People under a crane must be able to see its rated load. A sign for it goes on the door of the control box, some 3 m above the floor.

- Door: polished stainless sheet. From its centre, the flat area runs to 217 mm on either side and up to 125 mm.
- A latch takes the door's left side up to 46 mm above the centre; the sign belongs above it.
- The rating must have room for characters 50 mm high.
- The door seals a box in a cleanroom, so it may not be pierced, and the sign may not trap dirt.
- Wiped with mild cleaner; no load.
- 12 a year, and the colour must stand out from bare metal.

Between latch and upper bend there are 79 mm. A height of 70 mm uses nearly all of them and leaves 10 mm above and below characters of 50. A width of 200 mm is enough for a short rating and fits on the latch's side of the door.

The plate has no holes: it is glued on flat, so the door stays tight and no screw heads collect dirt. Its corners have a radius of 2 mm, which won't catch a wiping cloth.

Aluminium sheet of 1 mm stays flat and weighs under 40 g, which glue holds easily. It doesn't rust if the paint is scratched. Blue paint sets it off from the polished door. A blank plate would show no load, so the crane's rating, "1 t", is painted in the middle of it in white, 50 mm high, through a stencil and before the plate is glued on. Painted characters have no grooves that hold dirt, as engraved ones would. At 12 a year the blank is simply cut from sheet, with no stamping tool.

CAD program (build123d, mm):

```python
"""Load plate. The origin is the middle of its glued back, 116 mm left of the door's centre and 90 mm above it; y points up and z off the door."""

from math import radians, sin, tan
from build123d import *

LOAD_PLATE = (200, 70, 1)  # painted blue, with "1 t" in white, 50 high, in the middle of its front


def both_ways(size):
    return (-size / 2, size / 2)


def outline(corners, plane=Plane.XY):
    """A face from (x, y) or (x, y, radius) corners."""
    corners = [(Vector(c[0], c[1]), c[2] if len(c) > 2 else 0) for c in corners]
    if sum(a.cross(b).Z for (a, _), (b, _) in zip(corners, corners[1:] + corners[:1])) < 0:
        corners.reverse()
    turns = []
    for (before, _), (here, r), (after, _) in zip(corners[-1:] + corners, corners, corners[1:] + corners[:1]):
        back, on = (before - here).normalized(), (after - here).normalized()
        half = radians(back.get_angle(on)) / 2
        turns.append([here + back * (r / tan(half)), here + (back + on).normalized() * (r / sin(half) - r), here + on * (r / tan(half))] if r else [here])
    edges = []
    for turn, following in zip(turns, turns[1:] + turns[:1]):
        if len(turn) > 1:
            edges.append(Edge.make_three_point_arc(*turn))
        if (turn[-1] - following[0]).length > 1e-6:
            edges.append(Edge.make_line(turn[-1], following[0]))
    return plane * Face(Wire(edges))


def rounded(x, y, radius, plane=Plane.XY):
    return outline([(x[0], y[0], radius), (x[1], y[0], radius), (x[1], y[1], radius), (x[0], y[1], radius)], plane)


with BuildPart() as p:
    extrude(rounded(both_ways(LOAD_PLATE[0]), both_ways(LOAD_PLATE[1]), 2), LOAD_PLATE[2])

result = p.part
```
